- Closes the outer end of a survey drone's right wing and gives it a clean tip.
- Datum: the wing's end, 1,583 mm from the aircraft's centreline.
- Wing section there: NACA 3413, 182 mm chord, in 0.8 mm skins that are open at the end. The outside must run on flush.
- The last rib ends 9.5 mm inside the wing.
- The aircraft may span 3.8 m at most.
- Air load: about 11 N at 4 g. The tip also meets grass and van doors.
- Outdoors in sun, -10 to 45 °C; white like the wing.
- Volume: 200 a year.

A swept, upturned end with a hollow inside would need a split mould for each hand. At 200 a year I sinter it in PA12 and paint it.

The tip starts on the wing's outer section and runs 106 mm outboard. The leading edge sweeps back to a narrow end while the section rises by 43 mm, which keeps the end farther from the grass.

Eleven newtons ask for little, so the wall is about 1.3 mm. The hollow stops 67 mm outboard. Beyond that the piece is solid, about 34 g of nylon, since that part takes the knocks.

An 8 mm spigot, also 1.3 mm thick, enters the wing 0.1 mm under the skins. It lines both skins up, carries the glue and stops short of the last rib. It is open inside, so the powder can be emptied out of the hollow.

The part in CadQuery (millimetres):

```python
"""Right wing tip.

x runs outboard from the aircraft's centreline, so the wing's end lies at x = 1583. y runs forward from a line
600 aft of the nose (JOINER_AT), and z up from the wing's chord plane.
Rows of WING_TIP: x, leading edge and trailing edge (both counted aft from the nose), rise.
"""

import math
import cadquery as cq

SKIN = 0.8  # wing, tail and control surface skins
GLUE = 0.1  # bond line
JOINER_AT = 600
ROOT_X, TIP_X = 105, 1583
ROOT_LE, ROOT_CHORD, TIP_LE, TIP_CHORD = 464, 379, 544, 182
THICKNESS, CAMBER = 0.13, 0.03  # NACA 3413
WING_TIP = [(1583.2, 544, 726, 0), (1600, 549, 726, 1.5), (1617, 562, 726, 5), (1634, 578, 727, 10), (1650, 599, 729, 17),
            (1665, 627, 732, 25), (1676, 658, 735, 33), (1685, 700, 739, 40), (1689, 726, 741, 43)]


def between(keys, rows, key):
    """The row at that key, on smooth curves that pass through the rows and never overshoot them."""
    k = min(max(sum(other <= key for other in keys) - 1, 0), len(keys) - 2)
    h = keys[k + 1] - keys[k]
    t, row = (key - keys[k]) / h, []
    for column in zip(*rows):
        rates = [(b - a) / (q - p) for a, b, p, q in zip(column, column[1:], keys, keys[1:])]
        slopes = [rates[0], *(2 * p * q / (p + q) if p * q > 0 else 0 for p, q in zip(rates, rates[1:])), rates[-1]]
        row.append((1 + 2 * t) * (1 - t) ** 2 * column[k] + t * (1 - t) ** 2 * h * slopes[k] + t * t * (3 - 2 * t) * column[k + 1] + t * t * (t - 1) * h * slopes[k + 1])
    return row


def table(rows, key):
    return between([r[0] for r in rows], [r[1:] for r in rows], key)


def steps(start, end, count):
    return [start + (end - start) * k / count for k in range(count + 1)]


def foil(fraction, side, thickness, camber):
    """Height of a NACA four-digit section over its chord."""
    f = fraction
    half = 5 * thickness * (0.2969 * math.sqrt(f) - 0.126 * f - 0.3516 * f ** 2 + 0.2843 * f ** 3 - 0.1036 * f ** 4)
    return camber * (1 - ((f - 0.4) / (0.4 if f < 0.4 else 0.6)) ** 2) + side * half


def foil_point(section, fraction, side, grow=0):
    """(y, z) on the section (leading edge, chord, thickness, camber), so far outside it."""
    edge, chord, *shape = section
    a, b = max(fraction - 1e-4, 0), fraction + 1e-4
    way = cq.Vector(side * (foil(b, side, *shape) - foil(a, side, *shape)), side * (b - a)).normalized() if fraction else cq.Vector(1, 0)
    return edge - fraction * chord + way.x * grow, foil(fraction, side, *shape) * chord + side * 0.1 * fraction + way.y * grow


def foil_points(section, grow=0, last=1, tail=0):
    """From the trailing edge over the top and back underneath; last cuts it short, and tail draws it out."""
    fractions = [last * (1 - math.cos(math.radians(angle))) for angle in steps(0, 90, 16)]
    return [(y - tail * (f == fractions[-1]), z) for side, run in ((1, fractions[::-1]), (-1, fractions[1:])) for f in run for y, z in [foil_point(section, f, side, grow)]]


def foil_wire(x, section, grow=0, last=1, tail=0, rise=0):
    points = [(y, z + rise) for y, z in foil_points(section, grow, last, tail)]
    return cq.Workplane("YZ", origin=(x, 0, 0)).spline(points, parameters=list(range(len(points)))).close().val()


LAND = 0.4  # the skins lie on each other so far at the trailing edge


def wing_section(x):
    """The inside of the wing's skin."""
    t = (x - ROOT_X) / (TIP_X - ROOT_X)
    return JOINER_AT - ROOT_LE - t * (TIP_LE - ROOT_LE) - SKIN, ROOT_CHORD + t * (TIP_CHORD - ROOT_CHORD) - SKIN - LAND, THICKNESS, CAMBER


def wing_body(grow, start, end, last=1):
    return cq.Solid.makeLoft([foil_wire(x, wing_section(x), grow, last, LAND * (grow > 0)) for x in (start, end)], True)


def tip_wire(x, grow, last, setback=0):
    front, back, rise = table(WING_TIP, x)
    front += setback
    return foil_wire(x, (JOINER_AT - front - SKIN, back - front - SKIN - LAND, THICKNESS, CAMBER), grow, last, LAND * (grow > 0), rise)


def make_right_wing_tip():
    seam = WING_TIP[0][0]
    outside = cq.Solid.makeLoft([tip_wire(row[0], SKIN, 1) for row in WING_TIP])
    hollow = cq.Solid.makeLoft([tip_wire(x, -0.5, 0.88 - (x - seam) / 800, (x - seam) / 25) for x in steps(seam + 1.5, WING_TIP[-5][0], 4)])
    return (
        cq.Workplane(obj=outside)
        .cut(hollow)
        .union(cq.Workplane(obj=wing_body(-GLUE, TIP_X - 8, seam, 0.9)))  # spigot
        .cut(wing_body(-1.4, TIP_X - 9, seam + 2, 0.82))
    )


result = make_right_wing_tip()
```
